- Fixed part of a drone's outrunner motor: it holds the bearings and the wound stator on the arm.
- Datum: the arm's top face, z up along the motor axis. Four M4 screws on a 30 mm circle, at 45° to the arm, rise 4 mm above that face.
- Two 696 bearings (6 x 15 x 5 mm) at z 1 to 6 and 13.5 to 18.5. The shaft pulls the lower one's inner ring upward with 75 N.
- Stator: 19 mm bore, z 6.5 to 21.5. Its coils hang down to z 4.7.
- Three 3 mm wires come down 17 mm from the axis and leave along the arm.
- The bell turns round it all, 47.8 mm across inside its magnets, from z 5.5 up. Its shaft collar starts at z 19.65.
- Torque 2 N m. The coils need cooling air.
- 4,000 a year, outdoors.

Bearings and stator must share one axis, so their seats are turned in a single chucking, the lower bearing's by back-boring. 7075-T6 machines cleanly and keeps strong threads in a thin flange.

A central tube, 18.96 mm outside, takes the stator with a thin film of adhesive. Inside, a 13 mm bore separates two 14.985 mm seats. Thrust pushes the lower bearing up against the step, so it never depends on the press fit. The wall is 2 mm round the upper bearing and at least 3.5 mm round the lower one, and a 22 mm shoulder sets the stator's height.

The flange is 42 mm across and 4.2 mm thick: enough for the screws' 4 mm of thread, and 0.5 mm clear of the coils. Four 19 mm scallops are milled out between the screws. They let air up to the windings, and the wires leave through one. The lugs that remain are 11.4 mm wide at the neck, with 3.7 mm beside each thread.

CAD program (build123d, mm):

```python
"""Motor base."""

from build123d import *

MOTOR_PCD = 30
BASE_D, BASE_T, SCALLOP_D, SCALLOP_R = 42, 4.2, 19, 21.5
SHOULDER_D, TUBE_D, TUBE_TOP, STEP_BORE = 22, 19, 19, 13
BEARING_D = 15
BEARING_W = 5
BEARING_Z = (1, 13.5)
SEAT_PRESS = 0.015
BOND = 0.04
STATOR_Z = 6.5


def diagonals(radius):
    return PolarLocations(radius, 4, start_angle=45)


def turned(points):
    """Half a section as (diameter, z), ready to revolve."""
    with BuildSketch(Plane.XZ, mode=Mode.PRIVATE) as section:
        Polygon(*[(d / 2, z) for d, z in points], align=None)
    return section.sketch


low, high, tube, seat = BEARING_Z[0] + BEARING_W, BEARING_Z[1], TUBE_D - BOND, BEARING_D - SEAT_PRESS
with BuildPart() as base:
    revolve(turned([(seat + 0.8, 0), (BASE_D, 0), (BASE_D, BASE_T), (SHOULDER_D, BASE_T), (SHOULDER_D, STATOR_Z), (tube, STATOR_Z),
                    (tube, TUBE_TOP - 0.4), (tube - 0.8, TUBE_TOP), (seat + 0.8, TUBE_TOP), (seat, TUBE_TOP - 0.4), (seat, high),
                    (STEP_BORE, high), (STEP_BORE, low), (seat, low), (seat, 0.4)]), Axis.Z)
    with PolarLocations(SCALLOP_R, 4):  # air inlets; the leads leave through one
        Hole(SCALLOP_D / 2)
    with diagonals(MOTOR_PCD / 2):
        Hole(4 / 2)  # M4

result = base.part
```
